Six screws hold a robot's shoulder fork to its drive. They lie in a round recess in the outside of the fork, which needs a lid that a technician can lift without marking the paint.

Heights are from the recess's floor:
- Recess: 46.8 mm across; the cheek's outer face is slightly domed, at 6.5 mm over the recess's middle and about 5.5 mm at its edge.
- An O-ring of 1 mm cord and 46 mm bore lies in the recess's wall, in a groove from 0.7 to 2.1 mm.
- Screw heads: M4, 4 mm high, on a 32 mm circle.
- On the side away from the arm the fork has a scoop, 5 mm wide, that leads a screwdriver's blade in; its floor is at 3.3 mm.
- The outside should run on smoothly from the cheek.
- Spray and dust must stay out. 800 a year.

With an O-ring already in the wall, the cap needs no screw or clip: the ring both seals and holds it. The skirt is 46.4 mm across, so the gap is 0.2 mm and the 1 mm cord is squeezed by 0.2. A lead-in of 0.6 mm at the foot keeps the edge from shaving the ring.

It is moulded in ABS with walls of 1.5 mm. Over the screw heads that leaves about 0.3 mm of air at their outer edge, where the top curves down. The top is cut to the same surface as the cheek.

For the blade there is a pocket in the skirt, 5 mm wide, 1.2 mm high and 0.8 mm deep, under a ledge of 1.1 mm. It lies at the scoop's level. An undercut like this needs a slide, so the mould parts right under the ledge, and the skirt is drafted by 0.6° both ways from there. The corners inside are rounded by 0.6 mm.

CAD program (build123d, mm):

```python
"""Shoulder cap, drawn in the fork's frame: the recess's floor is at y = -37, heights from it run toward -y, and the arm lies toward +z."""

import functools
import math
from bisect import bisect
from itertools import accumulate
from build123d import *

class Sizes:
    """A table of named sizes."""

    def __init__(self, **sizes):
        self.__dict__.update(sizes)


ARM_SEAM = 122
BAND = 5  # the narrow band behind a housing
EYE = 12  # the ring of the link that a pitch housing is bolted to; it adds a seam to the barrel
PILOT_DEPTH = 2  # of the hub in its link
TRACK = Sizes(step=0.5, cone=1.4)  # the seal's track stands over the pilot, and a cone of 20 degrees leads the lip onto it
CLAMP = Sizes(pitch=0.5, relief=1.3, groove=0.4, dip=2.2, lip=1.2, notch=3, notches=6)  # the clamp disc screws onto the hub
BEARING_WIDTH = 4
SHAFT_COLLAR = Sizes(d=15, width=0.4)
SEAL_PLATE = Sizes(rim=1.5, relief=0.7, web=2.2)  # between gear and motor; it carries the sealed front bearing
END_TURNS = Sizes(height=3, air=0.5, inside=1.1, outside=1.4)  # of the windings: over the stack, their room, and how far they keep from its bore and its rim
BOARD_THICK = 1.2
SENSOR_GAP = 1.5
BRAKE = Sizes(bore=18, play=0.1, flats=11.2, screws=(60, 180, 300), side=0.5, room=3.5)  # thin brakes for robot joints; the room behind one is the encoders'
LARGE_BRAKE = Sizes(d=39, height=10, nm=0.24, plate=1.5, disc=29, lining=2, circle=33, seat=9, bolt=2.5, screw=12, lead=(-11, -14), grams=(52, 7))


class Drive(Sizes):
    """The sizes of one cartridge, and the stations along it that follow from them."""

    def __init__(self, **sizes):
        super().__init__(**sizes)
        self.back = self.nose + self.length + BAND
        self.half = (self.length + BAND) / 2
        self.middle = self.nose + self.half
        self.eye_face = self.back - EYE
        self.pilot = self.seal[0] - 2 * TRACK.step
        self.bearing_end = self.bearing_start + self.bearing[2]
        self.clamp_start = self.bearing_end - CLAMP.dip
        self.hub_end = self.bearing_end + CLAMP.lip
        self.boss_end = self.hub_end + self.boss[2]
        self.gear_end = self.hub_end + self.gear_length
        self.spline_start = self.gear_end - self.spline_width
        self.cup_start = self.front_bearing = self.gear_end + SEAL_PLATE.rim
        self.flange_end = self.cup_start + self.cup_flange
        self.plate_end = self.front_bearing + BEARING_WIDTH
        self.stack_start = self.plate_end + SHAFT_COLLAR.width
        self.stack_end = self.stack_start + self.stack
        self.rotor_hub_end = self.stack_start + self.rotor_hub
        self.overhang = self.stack - self.rotor_hub
        self.wall_start = self.rotor_hub_end + END_TURNS.height + END_TURNS.air
        self.wall_end = self.wall_start + 3
        self.coil_floor = self.wall_start + self.overhang
        self.rear_bearing = self.rotor_hub_end + 0.5
        self.spring = self.rear_bearing + BEARING_WIDTH
        if self.brake:
            self.recess_d, self.recess_depth = self.brake.d + BRAKE.side, self.brake.height + BRAKE.room
        self.cup_end = self.wall_end + self.recess_depth
        self.ring_top = self.cup_end - SENSOR_GAP
        self.shaft_end = self.ring_top - 1.8
        self.board_top = self.cup_end + BOARD_THICK


LARGE = Drive(
    name="Large", variant="Large", brake=LARGE_BRAKE, d=80, length=41, nose=0, bearing=(40, 56, 8), bearing_start=4.5, seal=(45, 52), shoulder=45, neck=36, clamp_d=48, band_bore=74,
    gear=20, gear_d=70, gear_length=14, spline_width=6, spline_circle=62, flexspline_d=51, boss=(20, 32, 2), flex_circle=26, flex_screws=12, ratio=160, rated=28, peak=36,
    bolt=3, bolts=6, bolt_angle=0, bolt_circle=62, tie_seat=3.6, tie_length=(45, 40), gear_screw=25, pin_angle=285, pins=(20, 14), cup_flange=1.5,
    hub_bolt=4, hub_circle=32, hub_screw=12, hub_thread=9.2, pad=4.5, dowel=3, dowel_radius=18, dowel_slot=3.8, way_d=24, spot_d=41,
    stator_d=52, gap_d=36, stack=15, rotor_hub=13, coils=18, sleeve_d=55, cup_edge=1.2, board_d=51, board_circle=46, sockets=(9.5, 20), drop=30,
    phase_radius=22.8, phase_d=3.5, phase_pitch=2.6, phase_wire=1.3, fan=5.5, motor_nm=0.27, rib_d=70, cover_seal=(67, 76), tunnel_end=55,
    motor_grams=(100, 64), grams=Sizes(bearing=58, spline=85, flexspline=19, generator=28, seal=3))
SUNK = Drive(**vars(LARGE) | dict(nose=8, pad=4, tie_length=(45, 45), pins=(20, 20)))
DRAFT = 1.5
SHOULDER = Sizes(
    pitch=SUNK, roll=LARGE, length=ARM_SEAM, centre=0, lean=0, disc=(40.5, 43.5, 20), straight_back=False,
    neck=[(34, -26.5, 26.5, 42.2, 18), (43, -24, 24, 41.8, 12), (54, -24, 24, 41, 8), (66, -23, 23, 40, 5), (82, -20, 20, 39, 3), (100, -14, 14, 35, 2), (122, -10, 10, 25, 2)],
    trunk=[(0, -8, 8, 8, 2), (30, -14, 14, 20, 2), (44, -25, 25, 35, 2), (58, -33, 33, 38.5, 2), (73, -38.5, 38.5, 39.5, 2), (95, -40, 40, 40, 2), (122, -40, 40, 40, 2)],
    room=[(37, -19, 19, 30, 2.2), (48, -19.5, 19.5, 32, 2.2), (57, -22.5, 22.5, 34, 2.1), (66, -27, 27, 35.5, 2), (75, -32.5, 32.5, 36, 2), (86, -35.5, 35.5, 36.3, 2), (98, -36.5, 36.5, 36.5, 2), (114, -36.5, 36.5, 36.5, 2)],
    crotch=[(-47, 81), (-31, 64), (-24, 51), (-15, 42.5), (15, 42.5), (24, 51), (31, 64), (47, 81)],
    tail=[(48, 30), (26, 48), (26, 112)], tail_radius=14, window=(76, 102), peg=(-10, 51), cap_d=46.8, slot=49, bulkhead=(63, -16.5), lock_run=0, run_out=None)
CORNER = Sizes(cover=1, rib=0.7, cap=0.6)  # the radii of inside corners
PRY = Sizes(width=5, height=1.2, depth=0.8, ledge=1.1, scoop=4)  # a pocket for a blade in a cap's side, and the scoop that leads to it
SKIRT = Sizes(wall=1.5, play=0.2, lead=0.6, draft=0.6)  # of the caps and the lid


def row_at(rows, z):
    """The section at z, on curves that pass through the rows and never overshoot them."""
    steps = [b[0] - a[0] for a, b in zip(rows, rows[1:])]
    rates = [[(v - u) / h for u, v in zip(a, b)] for a, b, h in zip(rows, rows[1:], steps)]
    slopes = [rates[0], *([2 * p * q / (p + q) if p * q > 0 else 0 for p, q in zip(a, b)] for a, b in zip(rates, rates[1:])), rates[-1]]
    k = min(max(bisect([r[0] for r in rows], z) - 1, 0), len(steps) - 1)
    t, h = (z - rows[k][0]) / steps[k], steps[k]
    return [(1 + 2 * t) * (1 - t) ** 2 * a + t * (1 - t) ** 2 * h * p + t * t * (3 - 2 * t) * b + t * t * (t - 1) * h * q for a, b, p, q in zip(rows[k], rows[k + 1], slopes[k], slopes[k + 1])][1:]


def ray(shape, middle, angle):
    """How far the outline of one section lies from x = middle. Full sections lean in by the draft."""
    x0, x1, half, full = shape
    lean = math.tan(math.radians(DRAFT)) * min((full - 2) / 4, 1)
    near, far = 0, 120
    for _ in range(26):
        r = (near + far) / 2
        x, y = middle + r * math.cos(angle) - (x0 + x1) / 2, r * math.sin(angle)
        near, far = (r, far) if ((abs(x) + lean * y) * 2 / (x1 - x0)) ** 2 + (y / half) ** full < 1 else (near, r)
    return near


def outline(z, shapes, blend):
    """Four splines round the shapes at z: joined with a soft crease (blend > 0), or trimmed by each other with a soft edge (blend < 0)."""
    middle, rays, count = (shapes[0][0] + shapes[0][1]) / 2, 90, 16
    quarters = []
    for way in (1, -1):
        fine = []
        for k in range(rays + 1):
            angle = math.pi / 2 * (1 - way * (1 - k / rays))
            lengths = [ray(shape, middle, angle) for shape in shapes]
            r = (max if blend > 0 else min)(lengths)
            if len(shapes) > 1:
                r += blend / 4 * max(1 - abs((lengths[0] - lengths[1]) / blend), 0) ** 2
            fine.append(Vector(middle + r * math.cos(angle), r * math.sin(angle), z))
        legs = [b - a for a, b in zip(fine, fine[1:])]
        run = [0, *accumulate(leg.length for leg in legs)]
        spots = [(bisect(run, s := run[-1] * k / count) - 1, s) for k in range(1, count)]
        points = [fine[0], *(fine[i] + legs[i] * ((s - run[i]) / legs[i].length) for i, s in spots), fine[-1]]
        ends = [legs[0].normalized() * (run[-1] / count), Vector(-way * run[-1] / count, 0, 0)]
        for side in (1, -1):
            flip = lambda v: Vector(v.X, side * v.Y, v.Z)
            quarters.append(Edge.make_spline([flip(p) for p in points], [flip(e) for e in ends], parameters=list(range(count + 1)), scale=False))
    return quarters


def shrunk(rows, z, wall):
    """The section at z, less a wall that is measured square to the skin."""
    (x0, x1, half, full), below, above = row_at(rows, z), row_at(rows, z - 0.5), row_at(rows, z + 0.5)
    left, right, side = (wall * math.hypot(1, b - a if z else 0) for a, b in zip(below[:3], above[:3]))
    return x0 + left, x1 - right, half - side, full


def sculpt(tables, blend, z0, z1, wall=0.0, step=4):
    """The loft from z0 to z1 through one table of rows, or two that blend; with wall, the room inside it."""
    count = round((z1 - z0) / step)
    heights = [z0 + (z1 - z0) * k / count for k in range(count + 1)]
    return Solid.make_loft([Wire(outline(z, [shrunk(rows, z, wall) for rows in tables], blend)) for z in heights])


def cheek_rows(fork):
    """The round cheek's own sections, followed by those of its neck."""
    radius, half, full = fork.disc
    spans = [(z, math.sqrt(radius**2 - z**2)) for z in (radius * k / 10 for k in range(-1, 7))]
    return [(z, -radius if fork.straight_back else -w, w, half * (w / radius) ** (2 / full), full) for z, w in spans] + fork.neck


@functools.cache
def fork_skin(fork, wall=0.0):
    """A fork before its slot is cut: half a turned disc, and the loft from there to the roll joint."""
    trunk = sculpt([cheek_rows(fork), fork.trunk], 3, 0, fork.length, wall)
    start = trunk.faces().sort_by(Axis.Z)[0]
    halves = [Face.revolve(edge, 180, Axis.Y) for edge in start.edges() if edge.center().X > 0]
    return Solid(Shell([f for f in trunk.faces() if not f.is_same(start)] + halves)).fix()


CUT = Mode.SUBTRACT


def broken(points):
    """A turned outline of (r, z) or (r, z, chamfer), with its chamfers put in."""
    out = []
    for k, point in enumerate(points):
        if len(point) == 2:
            out.append(point)
            continue
        for other in (points[k - 1], points[(k + 1) % len(points)]):
            share = point[2] / math.dist(point[:2], other[:2])
            out.append((point[0] + (other[0] - point[0]) * share, point[1] + (other[1] - point[1]) * share))
    return out


def spun(points):
    """The solid that an outline of (r, z) sweeps about z."""
    return Solid.revolve(Face(Wire.make_polygon([(r, 0, z) for r, z in broken(points)])), 360, Axis.Z)


def eased(room, radius, where):
    """A moulding's room with its corners rounded, at those edges whose points all lie where asked."""
    def is_corner(edge):
        normals = [face.normal_at(edge @ 0.5) for face in room.faces() if edge in face.edges()]
        return len(normals) == 2 and normals[0].get_angle(normals[1]) > 25

    return room.fillet(radius, [edge for edge in room.edges() if all(where(edge @ t) for t in (0.1, 0.5, 0.9)) and is_corner(edge)])


def block(x0, x1, y0, y1, z0, z1):
    return Solid.make_box(abs(x1 - x0), abs(y1 - y0), abs(z1 - z0), Plane((min(x0, x1), min(y0, y1), min(z0, z1))))


def pitch_place(size, x, z, lean):
    """A pitch cartridge in the link whose eye holds it."""
    return Pos(x, -size.middle, z) * Rot(0, lean, 0) * Rot(-90, 0, 0)


def cheek_place(fork):
    """The hub of a pitch cartridge in its fork."""
    return pitch_place(fork.pitch, 0, 0, fork.lean + 180)


def pad_depth(size):
    return PILOT_DEPTH + size.pad


def cap_floor(fork):
    """The floor of the cap's recess, along the hub's axis."""
    return -pad_depth(fork.pitch)


def pry_level(fork):
    """The floor of the pocket in a cap's side, in y."""
    radius, half, full = fork.disc
    return round(PRY.ledge + PRY.height - half * (1 - (fork.cap_d / 2 / radius) ** 2) ** (1 / full), 1)


def pry_pocket(fork, beyond=1):
    r = fork.cap_d / 2 - SKIRT.play
    return block(-PRY.width / 2, PRY.width / 2, pry_level(fork), pry_level(fork) - PRY.height, PRY.depth - r, -r - beyond)


def cap_parting(fork):
    """Along the hub's axis: a cap is widest under the ledge of its pocket, and drafted both ways from there."""
    return pry_level(fork) - PRY.height + fork.pitch.middle


def skirt_outline(fork, height):
    """The outside of a cap's skirt, with its lead-in for the O-ring."""
    floor, parting, draft = cap_floor(fork), cap_parting(fork), math.tan(math.radians(SKIRT.draft))
    r, lead, top = fork.cap_d / 2 - SKIRT.play, floor - SKIRT.lead, floor - height
    widest = r + (lead - parting) * draft
    return [(0, floor), (r - 0.45, floor), (r, lead), (widest, parting), (widest - (parting - top) * draft, top), (0, top)]


def skirt_room(d, z, way, height):
    r = d / 2 - SKIRT.play - SKIRT.wall
    return [(0, z - way), (r, z - way), (r - height * math.tan(math.radians(1)), z + way * height), (0, z + way * height)]


@functools.cache
def cap_outside(fork):
    return (fork_skin(fork) & (cheek_place(fork) * spun(skirt_outline(fork, 16)))).solid()


@functools.cache
def cap_room(fork):
    room = (fork_skin(fork, SKIRT.wall) & (cheek_place(fork) * spun(skirt_room(fork.cap_d, cap_floor(fork), -1, 16)))).solid()
    return eased(room, CORNER.cap, lambda p: p.Y < cap_floor(fork) - fork.pitch.middle)


@functools.cache
def make_cap(fork):
    """Over the hub screws in the driven cheek. An O-ring holds it, and a blade in the pocket in its side lifts it out."""
    with BuildPart() as cap:
        add(cap_outside(fork))
        add(cap_room(fork), mode=CUT)
        add(pry_pocket(fork), mode=CUT)
    return cap.part


result = make_cap(SHOULDER)
```
